Last piece of a robot arm: it joins the final wrist joint to the tool. One per arm, 50 a year.

Datum: the tool face, with its axis.
- Tool side: ISO 9409-1-50-4-M6, locating pin at 90°.
- Wrist side: the seam lies 34.3 mm behind the face. A spigot of 65.96 mm diameter enters 7 mm. It has six radial M3 threads 4.2 mm past the seam, the first at 30°, and a hole for a 3 mm dowel at radius 29.5 mm, 60°.
- The wrist turns it with up to 28 N m; payload is 5 kg.
- A rubber band 8 mm wide covers the screws.
- Inside: a round circuit board, 46 mm across, on two M3 screws 37 mm apart, with its leads.
- An M8 x 1 panel connector at 90°.
- Two thin wire pairs pass through the middle to the tool.

Everything but the small holes lies round one axis, so the flange is turned from 6061; tool-face holes follow on the mill. The dowel's hole and the board's two threads are then drilled from behind, clocked to the pin's hole. The radial ones are drilled in a jig.

From the front it has the standard's 63 mm boss and 31.5 mm recess, then a 75 mm body. From behind it is bored as a 66 mm socket, 7.5 mm deep, so the spigot stops on the seam and not on the floor. Beyond that a 52 mm chamber houses the board against a ledge 15 mm behind the face. A 10 mm bore leads the wires on.

The six countersinks lie 0.15 mm deeper than the spigot's threads, so the screws pull the seam shut. Torque goes through the dowel: 28 N m at 29.5 mm is 950 N, or 134 MPa of shear in a 3 mm pin. Its hole is reamed under size to hold it. The neck is turned down to 74 mm where the band lies. The connector's thread goes through the chamber's wall, 20 mm behind the face, beside the board.

The part in build123d (millimetres):

```python
"""Tool flange. Most sizes below belong to the arm's joints, large and small; of these the flange takes only the small joint's coupling, from neck to key."""

import math
from types import SimpleNamespace as Sizes
from build123d import *

JOINT_GAP = 1.8  # between neighbouring housings
PILOT_PLAY = 0.04  # of a spigot in its socket
DOWEL_PRESS = 0.02
DOWEL = 3
DOWEL_L = 10
DOWEL_DEPTH = 6
ADAPTER_PIN = (14, 6.5)
PIN_ROOM = 0.5
COUPLING_DRAW = 0.15  # a coupling's countersinks lie deeper than its threads, so that the screws draw the seam shut
BOARD = 1.6
BOARD_LIFT = 15  # above the end shield
STAR_T = 2
STAR_LIFT = 4.5
CLUTCH_WASHER = 1
CLUTCH_H = 3
LINING = 1
PRELOAD_H = 1
SNAP_RING = Sizes(t=1.2, wall=1.75, gap=3, groove_w=1.3, groove_depth=0.3)  # WR 15 and WR 25, which have no lugs
SHAFT_LAND, SHAFT_ROOM = 1, 0.5  # the rotor shaft ends so far beyond this ring's groove, and so far from the hub
SEAL_W = 4
SEAL_BOSS = 2
BEARINGS = {6802: (15, 24, 5), 6803: (17, 26, 5), 6805: (25, 37, 7)}  # each with two contact seals, 2RS
LARGE = Sizes(
    name="Large", od=116, out=65.2, port=70.65, rim=33, cap=68,  # outside: output seam, port seam, cap's seam and top
    neck=113, play=0.1, socket=102, socket_depth=11, throat=86, band=11, screw_z=6, band_bore=111.4, radial=(4, 12, 8), key=(DOWEL, DOWEL_L, DOWEL_DEPTH),  # coupling; screws as (thread, length, count)
    mouth=110.4, seat=-45, cavity=108, floor=0, window=30, window_z=10,  # bores of the housing
    gear=25, gear_od=110, gear_flange=8, gear_body=90, gear_depth=22, gear_pcd=102, gear_screws=(4, 16, 12), output=76, spline=63, wave=8.5, gear_grams=(760, 480, 110),
    hub_t=4, hub_plate=6, hub_od=108, hub_pcd=57, hub_screws=(4, 12, 12),
    stator=85, stack=16, motor_l=27, gap_d=63, rotor_bore=51, bare_rim=2.2, torque=1.7, motor_grams=(202, 186, 141),
    front=6805, rear=6805, drive_d=30, flat=13.5, seal_d=35, seal_od=42, spacer_od=33, shaft_bore=18, tube_od=17, tube_id=13, journal=15,  # rotor shaft and cable tube
    shield_t=4, shield_od=90, shield_id=83, roof=7.5, shield_pcd=99, shield_screws=(4, 12, 4), lead_hole=6.5, preload_t=0.3,
    star_seat=22, key_flat=10, clutch_od=30, clutch_t=0.8, clutch_free=4.5, clutch_force=260,  # dry on bronze, the star slips at 2 N m
    star_r=30, disc_r=22, post_r=38, post=20, board_d=98, drop=49.5, spare_r=8,  # drop: where the cable goes down to the port
    link_od=86, flare=17, ferrule_bore=72, rated=108, peak=150, amps=13.5, peak_amps=17, phase=2, phase_hole=1.7, tube_socket=-19, port_socket=31)  # wires, and where the bus plugs in
SMALL = Sizes(
    name="Small", od=77, out=48, port=46.65, rim=23.5, cap=53,
    neck=74, play=PILOT_PLAY, socket=66, socket_depth=7.5, throat=52, band=8, screw_z=4.2, band_bore=72.4, radial=(3, 10, 6), key=LARGE.key,
    mouth=70.4, seat=-32, cavity=70, floor=3, window=22, window_z=7,
    gear=14, gear_od=70, gear_flange=6, gear_body=54, gear_depth=15, gear_pcd=64, gear_screws=(3, 12, 8), output=45, spline=36.4, wave=6.5, gear_grams=(230, 130, 30),
    hub_t=3, hub_plate=4, hub_od=69.5, hub_pcd=34, hub_screws=(3, 8, 8),
    stator=50, stack=14, motor_l=22, gap_d=35, rotor_bore=26, bare_rim=1.6, torque=0.42, motor_grams=(69, 43, 49),
    front=6802, rear=6803, drive_d=18, flat=8, seal_d=22, seal_od=28, spacer_od=20.5, shaft_bore=11.5, tube_od=10.5, tube_id=8.4, journal=10,
    shield_t=3, shield_od=55, shield_id=49, roof=8, shield_pcd=62.5, shield_screws=(3, 10, 3), lead_hole=5, preload_t=0.25,
    star_seat=15, key_flat=6.8, clutch_od=21, clutch_t=0.4, clutch_free=4.3, clutch_force=61,  # slips at 0.33 N m
    star_r=17.5, disc_r=15, post_r=22, post=12, board_d=64, drop=31, spare_r=5.5,
    link_od=75, flare=3, ferrule_bore=60, rated=11, peak=28, amps=4.4, peak_amps=4.4, phase=1.3, phase_hole=1.1, tube_socket=-13.6, port_socket=17)
for j in (LARGE, SMALL):
    j.end = JOINT_GAP - j.out  # the housing's end face
    j.face = j.hub_t - j.out  # the gear's output face
    j.shaft_end = j.face + SHAFT_ROOM
    j.snap_z = j.shaft_end + SHAFT_LAND
    j.front_z = j.snap_z + SNAP_RING.groove_w  # the front bearing's lower face
    j.gear_end = j.seat + j.gear_depth
    j.seal_z = j.gear_end + SEAL_BOSS - SEAL_W
    j.wave_top = j.seal_z - 2
    j.wave_z = j.wave_top - j.wave
    j.stack_z = j.floor - j.stack
    j.top = j.roof + BEARINGS[j.rear][2] + PRELOAD_H + 1.5  # of the end shield
    j.clutch_z = j.top + STAR_LIFT - LINING - CLUTCH_H - CLUTCH_WASHER  # the shaft's shoulder
    j.clip_z = j.top + STAR_LIFT + STAR_T + LINING
    j.o_ring_z = j.front_z + BEARINGS[j.front][2] / 2
    j.track_r = j.disc_r - 2
    j.pin_r = j.star_r + 2
    j.coil_r = (j.stator / 2 - j.bare_rim + j.gap_d / 2 + 1.3) / 2
    j.board_z = j.top + BOARD_LIFT
    j.post_top = j.board_z + BOARD + j.post
    j.over = j.post_top + 3.2  # where the cables cross the board
    j.tube_top = j.board_z + BOARD + 1.5
    j.spigot = j.socket_depth - 0.5
    j.tube_seat = j.tube_od + 0.5
    j.shield_flat = j.shield_od / 2 + 0.5
FLANGE_H, FLANGE_BODY = 34.3, 75
FLANGE_D, FLANGE_BOSS, FLANGE_PCD, FLANGE_RECESS, FLANGE_PIN = 63, 6.5, 50, 31.5, 6  # ISO 9409-1-50-4-M6
FLANGE_LEDGE, FLANGE_SOCKET_Z, FLANGE_SOCKET_ANGLE = -15, -20, 90
TOOL_BOARD_PCD = 37
Z = Vector(0, 0, 1)
PITCH = {2: 0.4, 3: 0.5, 4: 0.7, 5: 0.8, 6: 1, 8: 1.25, 10: 1.5}
FINE_M8 = 1  # pitch of M8 sensors and connectors
CLEAR = {3: 3.4, 4: 4.5, 5: 5.5, 6: 6.6, 8: 9, 10: 11}


def polar(r, angle, z=0):
    return Vector(r * math.cos(math.radians(angle)), r * math.sin(math.radians(angle)), z)


def circle_of(d, count, z=0, start=None):
    """Points on a pitch circle; the first lies half a pitch from x."""
    return [polar(d / 2, (180 / count if start is None else start) + 360 * k / count, z) for k in range(count)]


def point(frame, *at):
    return (frame * Pos(*at)).position


def way(frame, along):
    return point(frame, along) - frame.position


def outline(points, plane=Plane.XY):
    """A closed sketch; a third number rounds that corner."""
    if sum(a[0] * b[1] - b[0] * a[1] for a, b in zip(points, points[1:] + points[:1])) < 0:
        points = points[::-1]
    with BuildSketch(plane) as sketch:
        Polygon(*[p[:2] for p in points], align=None)
        for x, y, r in (p for p in points if len(p) > 2):
            fillet(sketch.vertices().sort_by_distance((x, y, 0))[0], r)
    return sketch.sketch


def chamfered(profile):
    """A turned profile (radius, z); a third number chamfers that corner."""
    points = []
    for before, here, after in zip(profile[-1:] + profile, profile, profile[1:] + profile[:1]):
        if len(here) == 2:
            points.append(here)
            continue
        for other in (before, after):
            share = here[2] / math.dist(here[:2], other[:2])
            points.append((here[0] + (other[0] - here[0]) * share, here[1] + (other[1] - here[1]) * share))
    return points


def half_section(profile):
    return outline(chamfered(profile), Plane.XZ)


def hole(at, along, d, depth, blind=False, **more):
    """more: sink (countersink's diameter), well (counterbore's diameter and depth), reamed."""
    return Sizes(**{"at": Vector(at), "along": Vector(along), "d": d, "depth": depth, "blind": blind, "tap": 0, "pitch": 0, "sink": 0, "well": None, "reamed": False, **more})


def tapped(at, along, m, depth, blind=True, pitch=0):
    pitch = pitch or PITCH[m]
    return hole(at, along, m - pitch, depth + 3 * pitch * blind, blind, tap=m, tap_depth=depth, pitch=pitch)


def dowel_hole(at, along, d, depth):
    """Reamed under size, so that the dowel is tight."""
    return hole(at, along, d - DOWEL_PRESS, depth, True, reamed=True)


def drill(holes):
    """Cuts the holes from the part that is being built."""
    cutters = []
    for h in holes:
        r = h.d / 2
        if h.tap:
            mouth = [(h.tap / 2, -1), (h.tap / 2, h.tap_depth)] + [(r, h.tap_depth)] * h.blind
        elif h.sink:
            mouth = [(h.sink / 2, -1), (h.sink / 2, 0), (r, h.sink / 2 - r)]
        elif h.well:
            mouth = [(h.well[0] / 2, -1), (h.well[0] / 2, h.well[1]), (r, h.well[1])]
        else:
            mouth = [(r, -1)]
        foot = [(r, h.depth), (0, h.depth + 0.6 * r)] if h.blind else [(0, h.depth)] if h.tap else [(r, h.depth), (0, h.depth)]
        section = Face(Wire.make_polygon([(a, 0, b) for a, b in [(0, -1)] + mouth + foot]))
        cutters.append(Plane(h.at, z_dir=h.along) * Solid.revolve(section, 360, Axis.Z))
    add(cutters, mode=Mode.SUBTRACT)


def radial_seats(j, frame, deeper=0):
    return [(point(frame, p), -way(frame, Vector(p.X, p.Y).normalized())) for p in circle_of(j.neck, j.radial[2], j.screw_z + deeper)]


def dowel_spot(j, z):
    return polar((j.socket + j.throat) / 4, 360 / j.radial[2], z)


def socket_screw_holes(j, frame):
    m = j.radial[0]
    return [hole(at, along, CLEAR[m], (j.neck - j.socket) / 2 + 1, sink=2.24 * m + 0.4) for at, along in radial_seats(j, frame, COUPLING_DRAW)]


def socket_dowel_hole(j, frame):
    return [dowel_hole(point(frame, dowel_spot(j, j.socket_depth)), way(frame, Z), j.key[0], j.key[2] + 0.5)]  # reamed as deep as the dowel goes


FLANGE_SOCKET = Pos(0, 0, -FLANGE_H)


def flange_profile():
    j, floor = SMALL, SMALL.socket_depth - FLANGE_H
    return [(j.socket / 2, -FLANGE_H, 0.5), (j.neck / 2, -FLANGE_H), (j.neck / 2, j.band - FLANGE_H), (FLANGE_BODY / 2, j.band - FLANGE_H), (FLANGE_BODY / 2, -FLANGE_BOSS, 1.5), (FLANGE_D / 2, -FLANGE_BOSS),
            (FLANGE_D / 2, 0, 0.5), (FLANGE_RECESS / 2, 0, 0.5), (FLANGE_RECESS / 2, -FLANGE_BOSS), (5, -FLANGE_BOSS), (5, FLANGE_LEDGE + 2), (14, FLANGE_LEDGE + 2), (14, FLANGE_LEDGE), (j.throat / 2, FLANGE_LEDGE),
            (j.throat / 2, floor), (j.socket / 2, floor)]


def tool_board_spots(z):
    return circle_of(TOOL_BOARD_PCD, 2, z, 0)


def flange_holes():
    face = [tapped(p, -Z, 6, 9.6) for p in circle_of(FLANGE_PCD, 4)] + [hole(polar(FLANGE_PCD / 2, 90), -Z, FLANGE_PIN, ADAPTER_PIN[1] + PIN_ROOM, True, reamed=True)]
    socket = tapped(polar(FLANGE_BODY / 2, FLANGE_SOCKET_ANGLE, FLANGE_SOCKET_Z), -polar(1, FLANGE_SOCKET_ANGLE), 8, (FLANGE_BODY - SMALL.throat) / 2 + 0.5, False, FINE_M8)
    return face + [socket] + [tapped(p, Z, 3, 5.5) for p in tool_board_spots(FLANGE_LEDGE)] + socket_screw_holes(SMALL, FLANGE_SOCKET) + socket_dowel_hole(SMALL, FLANGE_SOCKET)


with BuildPart() as part:
    revolve(half_section(flange_profile()), Axis.Z)
    drill(flange_holes())

result = part.part
```
